- Permanently closes the back of an acetal air-valve block in a hand-held pipette filler, over an air passage and two valve springs.
- Datum: the block's rear face, outward positive. The face is 33 x 9 mm with round ends; the two valve axes are 24 mm apart.
- A recess in the face, 6.4 mm wide round the same axes, is 1.0 mm deep. The passage under it is 3 mm wide, with its floor 2.8 mm down.
- Springs, 4.2 mm outside: the upper one seats at 0, the lower one at +2.5 mm. Each pushes with 1 to 2.1 N.
- Housing ribs stand at +1.7 mm behind the upper axis and +4.2 mm behind the lower. They take the finger's push on the block, up to 9 N.
- Airtight at 30 kPa, 5 to 40 °C.
- 30,000 a year.

An airtight joint that is never opened calls for a weld, and a weld calls for the block's own material: acetal, injection-moulded.

- **Joint:** acetal melts and sets sharply, so I use a shear joint. A plug 6.8 mm wide melts its way into the 6.4 mm recess, 0.2 mm a side. Its 0.3 mm chamfer brings the end down to 6.2 mm, which drops in and centres the lid first.
- **Depth:** the plug is 0.8 mm deep in a 1.0 mm recess. That leaves room for flash under it and 2 mm of height in the passage.
- **Load:** two springs give 4.2 N and 30 kPa on 186 mm² gives 5.6 N. Over a seam 68 mm long and at least 0.5 mm deep that is about 0.29 MPa.
- **Springs:** 4.6 mm pockets centre them. The lower pocket runs 2.5 mm deeper, inside a boss.
- **Backing:** plate and boss floor are both 1.6 mm thick and end 0.1 mm short of the ribs, so the finger's push goes straight into the housing.

The part in CadQuery (millimetres):

```python
"""Valve lid."""

import cadquery as cq

DRAFT = 0.6
BUTTON_PITCH = 24
STAGGER = 2.5
FLANGE_D = 4.2
PLATE_WIDE = 9
LID_THICK = 1.6
WELD_WIDE, WELD_DEEP, WELD_TIGHT, WELD_LEAD = 6.4, 0.8, 0.4, 0.3  # the lid's ultrasonic shear joint


def post(x, z, d, high, taper=DRAFT):
    """A drafted pin along x, d across at its foot."""
    return cq.Workplane("YZ", origin=(x, 0, z)).circle(d / 2).extrude(high, taper=taper)


def valve_plate(wide, thick):
    return (
        cq.Workplane("YZ", origin=(0, 0, BUTTON_PITCH / 2))
        .slot2D(BUTTON_PITCH + wide, wide, 90)
        .extrude(thick)
    )


def spring_pockets():
    fill = post(-4, BUTTON_PITCH, FLANGE_D + 0.4, 4)
    drain = post(STAGGER - 4, 0, FLANGE_D + 0.4, 4)
    return fill.union(drain)


# its plug melts into the block until the plate lands; the flash stays under the plug
plug = (
    valve_plate(WELD_WIDE + WELD_TIGHT, -WELD_DEEP)
    .faces("<X")
    .edges()
    .chamfer(WELD_LEAD)  # centres the plug before the weld
)

result = (
    valve_plate(PLATE_WIDE, LID_THICK)
    .union(plug)
    .union(post(0, 0, FLANGE_D + 3.2, STAGGER + LID_THICK))
    .cut(spring_pockets())
)
```
